Two flat side plates carry the pull inside a corkscrew's plastic handle, with the tools between them. We need 400,000 a year, and either plate should fit either side.

Positions are x from the tail, y from the handle's back:
- Rivets with 2.1 mm ends at (6, −5.1), (48, −5.8), (77.5, −14.2) and (105, −5)
- Lever rivet, 3.6 mm, free to turn, at (105.5, −11.5)
- Plastic studs, 2.3 mm, at (30, −5.4), (62, −9) and (94, −13.6); the plastic's spacing can differ by 0.4 mm from the plate's through moulding scatter and heat
- Handle outline: 113 long, 11.5 deep up to x 57, 19 deep from x 65; the plate must stay hidden inside it
- Thickness available: 1.5 mm
- Proof load on the pair: 700 N at (77.5, −14.2), held by 480 N at the lever rivet and 220 N from the hand at x 15
- Daily dishwashing

Bending at the waist settles this plate. The hand's 220 N, 42 mm away, gives about 4,600 Nmm on each plate. With 1.2 mm of thickness and 8.9 mm of depth the stress is 290 MPa. Hard-rolled 301 stainless strip bears that without heat treatment, so the plate is simply pierced, blanked and tumbled.

The outline runs about 1.3 mm or more inside the handle's. A flat blank with plain holes has no hand, so one die makes both sides.

The four rivet holes are 2.2 mm and the lever rivet's is 3.8. Only the middle stud gets a round hole, 2.4 mm, and it locates the plate. The outer two get slots of 2.4 x 3.2 that point at the middle stud, so the plastic can shrink and swell along them without loading its studs. Every hole lies more than 2 mm inside the edge.

The model, in CadQuery:

```python
"""Liner."""

import math

import cadquery as cq

KNIFE_PIVOT = (6, -5.1)
WORM_PIVOT = (77.5, -14.2)
LEVER_PIVOT = (105.5, -11.5)
SPRING_RIVETS = [(48, -5.8), (105, -5)]
CORE_RIVETS = [KNIFE_PIVOT, WORM_PIVOT, *SPRING_RIVETS]
LENGTH = 113
WAIST = 11.5
DEPTH = 19
MIDDLE_STUD, OUTER_STUDS = (62, -9), [(30, -5.4), (94, -13.6)]
STUD_HOLE = 2.4
LINER_T = 1.2
RIM = 1.3
STUD_TRAVEL = 0.4  # each way: the middle stud locates the liner, and the outer ones shrink and swell along slots
LINER = [(3, -RIM, 1), (1.4, -5.5, 10), (1.4, RIM - WAIST, 1), (58.1, RIM - WAIST, 12), (65.8, RIM - DEPTH, 1.5),
         (LENGTH - RIM, RIM - DEPTH, 5.3), (LENGTH - RIM, -8.7, 8), (108.9, -RIM, 1)]
TENON_HOLE = 2.2
LEVER_HOLE = 3.8


def plate(corners, thickness):
    """A flat plate from corners (x, y, radius)."""
    body = cq.Workplane("XY").polyline([c[:2] for c in corners]).close().extrude(thickness)
    for x, y, radius in corners:
        body = body.edges(cq.selectors.NearestToPointSelector((x, y, thickness / 2))).fillet(radius)
    return body


liner = (
    plate(LINER, LINER_T)
    .faces(">Z").workplane(origin=(0, 0, 0))
    .pushPoints(CORE_RIVETS).hole(TENON_HOLE)
    .pushPoints([MIDDLE_STUD]).hole(STUD_HOLE)
    .pushPoints([LEVER_PIVOT]).hole(LEVER_HOLE)
)

# each outer stud's slot points at the middle stud
for x, y in OUTER_STUDS:
    angle = math.degrees(math.atan2(y - MIDDLE_STUD[1], x - MIDDLE_STUD[0]))
    liner = (
        liner.faces(">Z").workplane(origin=(0, 0, 0))
        .pushPoints([(x, y)])
        .slot2D(2 * STUD_TRAVEL + STUD_HOLE, STUD_HOLE, angle)
        .cutThruAll()
    )

result = liner
```
